Between a toy's motor and its output, this free-running gear makes both reductions, on a fixed 1.5 mm steel pin with 6.5 mm of room between a wall and the pin's shoulder. The motor's 8-tooth pinion, module 0.5, is 11.0 mm away with its teeth 3.8 to 7.0 mm from the wall; the 30-tooth output gear, module 0.6, is 11.4 mm away with its teeth 0.8 to 3.4 mm from the wall, and its 3 mm axle runs on past the whole width. Both pairs have a profile shift of 0.5, positive on the small gear; the motor gives at most 0.4 mN m at stall and 2,500 rpm running free, centres may be off by 0.1 to 0.2 mm, and 30,000 a year are needed.

The centre distances set the teeth: 22/0.5 - 8 = 36 for the large ring and 22.8/0.6 - 30 = 8 for the small one. The large ring is 18.65 mm over its tips and passes the output axle with about 0.6 mm to spare.

The small ring is 4.4 mm wide and faces the wall, and the large one is 1.6 mm wide. Together they take 6.0 mm and leave about 0.5 mm of end float. Forces are low: 1.8 mN m on a 2.4 mm radius is 0.75 N.

With so few teeth, a plain profile would be undercut, so the small ring uses the positive shift and has round roots. About 1 mm of wall remains between its roots and the 1.6 mm bore, which runs with 0.1 mm of play. Deep roots allow for the error in the centres.

Acetal slides well on steel. Both rings come from one half of the mould, so they stay true to each other, and the gate is on the flat face.

The model, in CadQuery:

```python
"""Compound gear."""

from math import acos, cos, pi, radians, sin, tan
import cadquery as cq

PRESSURE_ANGLE = 20
SMALL_TEETH = 8
COMPOUND_TEETH = 36
FIRST_MODULE, SECOND_MODULE = 0.5, 0.6
FINE_SHIFT, SMALL_ADDENDUM, LARGE_ADDENDUM = 0.5, 0.9, 1.15
FINE_BACKLASH, FINE_CLEARANCE = 0.28, 0.4
SMALL_ROOT, LARGE_ROOT = 0.25, 0.6                                  # height of the round at the roots
COMPOUND_SMALL_W = 4.4
COMPOUND_LARGE_W = 1.6
PIN_D = 1.5
PIN_PLAY = 0.1
PIN_LEAD = 0.2


def gear_section(module, teeth, backlash, shift, addendum, dedendum, round_h):
    """Involute gear with a tooth on +x; backlash is that of the pair, addendum, dedendum and round_h are in modules."""
    angle, pitch = radians(PRESSURE_ANGLE), module * teeth / 2
    base, tip, root = pitch * cos(angle), pitch + module * (addendum + shift), pitch - module * (dedendum - shift)
    thick = module * (pi / 2 + 2 * shift * tan(angle)) - backlash / 2

    def flank(r):
        roll = acos(min(base / r, 1))
        return thick / 2 / pitch + tan(angle) - angle - tan(roll) + roll

    def at(r, a):
        return r * cos(a), r * sin(a)

    foot, step = root + module * round_h, 2 * pi / teeth
    start = max(base, foot)
    # A flank is one arc, or two on a pinion, where the involute curves most
    radii = [start + (tip - start) * f for f in ((0, 0.5, 1) if teeth > SMALL_TEETH else (0, 0.1, 0.3, 0.65, 1))]
    gear = cq.Workplane("XY").moveTo(*at(foot, -flank(start)))
    for k in range(teeth):
        mid = k * step
        if foot < base:
            gear = gear.lineTo(*at(base, mid - flank(base)))
        for i in range(1, len(radii), 2):
            gear = gear.threePointArc(*[at(r, mid - flank(r)) for r in (radii[i], radii[i + 1])])
        gear = gear.lineTo(*at(tip, mid + flank(tip)))
        for i in range(len(radii) - 2, 0, -2):
            gear = gear.threePointArc(*[at(r, mid + flank(r)) for r in (radii[i], radii[i - 1])])
        if foot < base:
            gear = gear.lineTo(*at(foot, mid + flank(base)))
        gear = gear.threePointArc(at(root, mid + step / 2), at(foot, mid + step - flank(start)))
    return gear.close()


def fine_ring(module, teeth):
    """Section of an inner gear. Its roots are round, and lie the clearance below its mate's tips; all backlash comes off the large gear."""
    if teeth == SMALL_TEETH:
        return gear_section(module, teeth, 0, FINE_SHIFT, SMALL_ADDENDUM, LARGE_ADDENDUM + FINE_CLEARANCE, SMALL_ROOT)
    return gear_section(module, teeth, 2 * FINE_BACKLASH * module, -FINE_SHIFT, LARGE_ADDENDUM, SMALL_ADDENDUM + FINE_CLEARANCE, LARGE_ROOT)


def fine_bore(diameter, length, lead):
    """Bore from z = 0 to length, with a lead-in at both ends."""
    r = diameter / 2
    return (
        cq.Workplane("XZ")
        .polyline([(0, 0), (r + lead, 0), (r, lead), (r, length - lead), (r + lead, length), (0, length)])
        .close()
        .revolve(360, (0, 0, 0), (0, 1, 0))
    )


small = fine_ring(SECOND_MODULE, SMALL_TEETH).extrude(COMPOUND_SMALL_W)
large = fine_ring(FIRST_MODULE, COMPOUND_TEETH).extrude(COMPOUND_LARGE_W).translate((0, 0, COMPOUND_SMALL_W))

result = small.union(large).cut(fine_bore(PIN_D + PIN_PLAY, COMPOUND_SMALL_W + COMPOUND_LARGE_W, PIN_LEAD / 2))
```
